Design the piece that joins a bicycle's steering column to its two fork blades. Heights are along the column's axis, from the shoulder that carries the lower headset race.

- Race: pressed on a 27.0 mm seat above the shoulder, 5 mm of height available.
- Column: 25.4 mm tube, fixed in for good, its foot at −18 mm.
- Blades: 22.225 mm tubes, parallel to the column, 44 mm either side, fixed in from below for good, tops at −14 mm.
- Mudguard: held from below by an M5 screw. Its face crosses the column's axis at −30.5 mm, tilted 10.5° to face the wheel's axle, which lies ahead.
- Load: 580 N upward from the front wheel, acting 214 mm ahead.
- Outdoors; 100,000 a year.

The wheel load makes 580 × 0.214 = 124 N·m, which reaches the column by twisting the arms between it and the blades, 62 N·m each. A solid arm 27 mm wide and 19 mm high keeps that to about 30 MPa. At this volume a forging in S355 gives such arms in one piece with their bosses, with 7° draft to leave the dies.

The sockets are bored afterwards in a jig, which sets the blades parallel. The column's bore is 25.5 mm and the blades' are 22.5 mm, leaving thin gaps for brazing. The blades enter 21 mm, inside bosses with at least 2.5 mm of wall behind their rounded mouths.

The race needs a true seat, so the 27.0 mm collar and its shoulder are turned. A small boss underneath is forged with its face at 10.5° to meet the mudguard flat, and is tapped M5 through to the column's socket.

CAD program (CadQuery, mm):

```python
"""Fork crown. Z runs up the column's axis from the arms' mid-height, 17 mm below the race's shoulder; Y points ahead.

CROWN_AT, CROWN_TOP, BLADE_TOP and COLUMN_FOOT are heights up that axis from its point nearest the wheel's axle.
"""

from math import radians, sqrt, tan
import cadquery as cq

DRAFT = 7
SLOPE = tan(radians(DRAFT))
FORK_OFFSET = 70
INCH_BORE = 25.5
CROWN_AT = 390
CROWN_TOP = 407
BLADE_Z = 44
BLADE_TOP = 393
COLUMN_FOOT = 389
CROWN_SEAT = 13.5
COLLAR = [(0, CROWN_TOP - CROWN_AT), (CROWN_SEAT, CROWN_TOP - CROWN_AT), (CROWN_SEAT, 21.5), (13.2, 22), (0, 22)]
GUARD_R = 383
GUARD_RISE = sqrt(GUARD_R**2 - FORK_OFFSET**2)
GUARD_SEAT = cq.Plane(origin=(0, 0, GUARD_RISE - CROWN_AT), xDir=(1, 0, 0), normal=(0, -FORK_OFFSET, GUARD_RISE))


def turned(profile):
    return cq.Workplane("XZ").polyline(profile).close().revolve(360, (0, 0, 0), (0, 1, 0))


def drill(plane, d, depth, pitch=0):
    """A hole that ends in the drill's point; under a thread the core goes on for two pitches."""
    r, core, end = d / 2, (d - pitch) / 2, depth + 2 * pitch
    step = [(core, depth), (core, end)] if pitch else []
    tool = turned([(0, 0), (r, 0), (r, depth), *step, (0, end + core * tan(radians(31)))])
    tool = tool.rotate((0, 0, 0), (0, 0, 1), 45)
    return cq.Workplane(obj=tool.val().moved(plane.location))


def pad(d, below, above, edge=1):
    """A forged round pad along Z, d across at its farther face."""
    r = d / 2 + max(below, above) * SLOPE
    profile = [(0, -below), (r - below * SLOPE, -below), (r, 0), (r - above * SLOPE, above), (0, above)]
    return turned(profile).faces("|Z").edges().fillet(edge)


def forge_fork_crown():
    below_guard_seat = cq.Workplane(GUARD_SEAT).rect(40, 40).extrude(-20)
    bridge = cq.Workplane("XY").rect(2 * BLADE_Z, 27).extrude(9.5, both=True, taper=DRAFT)
    blade_pad = pad(27.5, 18, 13, 2)
    return (
        pad(14, 18, 3)
        .cut(below_guard_seat)
        .union(bridge)
        .union(pad(32.5, 10, COLLAR[-1][1] + 1))
        .union(blade_pad.translate((-BLADE_Z, 0, 0)))
        .union(blade_pad.translate((BLADE_Z, 0, 0)))
    )


above_seat = cq.Workplane("XY", origin=(0, 0, COLLAR[0][1])).box(60, 60, 20, centered=(True, True, False))
crown = forge_fork_crown().cut(above_seat).union(turned(COLLAR))

column_mouth = cq.Plane(origin=(0, 0, COLLAR[-1][1]), normal=(0, 0, -1))
crown = crown.cut(drill(column_mouth, INCH_BORE, CROWN_AT + COLLAR[-1][1] - COLUMN_FOOT))
for s in (1, -1):
    blade_mouth = cq.Plane(origin=(s * BLADE_Z, 0, -18), normal=(0, 0, 1))
    crown = crown.cut(drill(blade_mouth, 22.5, BLADE_TOP - CROWN_AT + 18))
crown = crown.cut(drill(GUARD_SEAT, 5, 12, 0.8))

result = crown
```
